Job: seal the joint between a motor's rear bracket and the plastic cover over its position sensor, to IP65, with up to 87 °C inside.

Take the motor's axis as datum. The bracket's face is flat and nearly 38 mm square, with a round boss of 29 mm diameter standing up in its middle. The cover's rim is 1.6 mm wide. Its flat sides lie 18.6 mm from the axis. Each corner is scooped out by two walls about 12.4 mm from the centre lines, which meet in a 4.2 mm radius.

Four M2.5 screws sit in these scoops on a 44 mm circle. Round two of them the cover has hard stops, up to 5.2 mm in diameter, which hold the joint at 0.8 mm. Over the boss sits a cup, 32 mm in diameter, whose edge is 1.3 mm above the bracket's face.

One per motor, 100,000 a year.

A flat joint with a fixed gap wants a flat gasket, cut from nitrile sheet on a steel-rule die. Sheet of 1 mm in a 0.8 mm gap is squeezed by 20%, and where the rim doesn't press it, it still lies 0.3 mm below the cup's edge.

A strip as narrow as the 1.6 mm rim would be limp and hard to place. So the gasket fills the face from the boss to the rim's outer edge, and is 3.8 mm wide at its narrowest. The 29.6 mm hole drops over the boss with 0.3 mm all round, and that centres it.

The outside follows the rim, scoops included. All four screws and the stops then stand outside the rubber, and no screw hole needs sealing. With the rim's own 4.2 mm radius, though, the rubber would clear the stops by only 0.15 mm, and it can shift by 0.3 mm on the boss, so a stop could land on its edge. The radius in the gasket's scoops is therefore 3.2 mm: that leaves 0.5 mm, and the rim still presses a strip over 1.5 mm wide there. The shape is the same about both centre lines, so either face may go up.

The model, in CadQuery:

```python
"""Encoder gasket."""

import math
import cadquery as cq

SIDE = 38
HALF = SIDE / 2
FLUTE_WALL = 12.8
DRAFT = 2
LEAD_IN = 0.3
BOSS_D = 29
GASKET_T = 1
GASKET_FLUTE_R = 3  # 1 less than the rim's, to clear the cover's stops; half the inset comes on top
COVER_INSET = 0.4
COVER_FLOOR = 12.9  # of its scoops, before the inset
COVER_EDGE_R = 0.9


def tan(degrees):
    return math.tan(math.radians(degrees))


def fluted(thickness, inset, radius, edge=COVER_EDGE_R, floor=COVER_FLOOR):
    """The square with scooped corners that the gasket and the cover's rim share."""
    half, root, floor = HALF - inset, FLUTE_WALL - inset, floor - inset
    quarter = [(half, floor - (half - root) * tan(DRAFT)), (root, floor), (root, half)]
    upper = quarter + [(-x, y) for x, y in reversed(quarter)]

    def reach(e):
        return max(abs(e.Center().x), abs(e.Center().y))

    return (
        cq.Workplane("XY")
        .polyline(upper + [(-x, -y) for x, y in upper])
        .close()
        .extrude(thickness)
        .edges("|Z")
        .filter(lambda e: reach(e) < half - 1)
        .fillet(radius + inset / 2)
        .edges("|Z")
        .filter(lambda e: abs(reach(e) - half) < 0.001)
        .fillet(edge)
    )


gasket = fluted(GASKET_T, COVER_INSET, GASKET_FLUTE_R).cut(
    cq.Workplane("XY").circle(BOSS_D / 2 + LEAD_IN).extrude(GASKET_T)
)

result = gasket
```
